This is the lowest piece of a reactor's core limb. It stands on the bottom yoke, whose top face is the datum, on a 0.1 mm glue line. On it rests a stack of spacers and iron blocks, 36 x 70 mm in plan and 113 mm high, glue lines included. All of the limb's air gaps lie in that stack.

The winding's conductor surrounds the limb from 26 to 166 mm above the datum. The gapped stack must sit at the middle of the conductor, or a fault current will drive the coil along the limb.

The block carries 50 Hz flux of 1.0 T, 1.5 T in overload, and a pull of 1 kN pulsing at 100 Hz, 2.3 kN in overload. Three per reactor, 3,000 a year.

The conductor's middle is at (26 + 166)/2 = 96 mm. Half of the 113 mm stack below that puts its underside at 39.5 mm. Less the 0.1 mm glue line, the block is 39.4 mm high.

In plan it matches the stack, 36 x 70 mm, so the flux meets no step. Even the 2.3 kN pull is only 0.9 MPa over that area; what matters is that no sheet can buzz. I therefore bond sheared rectangles of grain-oriented electrical steel in a jig, with the grain upright along the flux. There are no holes: they would cost iron section, and glue already holds the column.

The model, in build123d:

```python
"""End block."""

from build123d import *

LIMB_W = 36
STACK = 70
WINDOW_H = 202
COIL_H = 160
COIL_LIFT = (WINDOW_H - COIL_H) / 2
FOIL_W = 140
MARGIN = 5  # aramid edge strips, as thick as the foils and wound in beside them, make both ends solid
WINDING_H = FOIL_W + 2 * MARGIN
BLOCKS, BLOCK_H = 4, 26
SPACER_T, GLUE = 1.6, 0.1  # a glue line lies on each face of a spacer and at each yoke
GAP = SPACER_T + 2 * GLUE
GAPPED_H = BLOCKS * (BLOCK_H + GAP) + GAP
END_BLOCK_H = COIL_LIFT + (WINDING_H - GAPPED_H) / 2 - GLUE
UP = (Align.CENTER, Align.CENTER, Align.MIN)
length = LIMB_W
width = STACK
height = END_BLOCK_H

with BuildPart() as part:
    Box(length, width, height, align=UP)

result = part.part
```
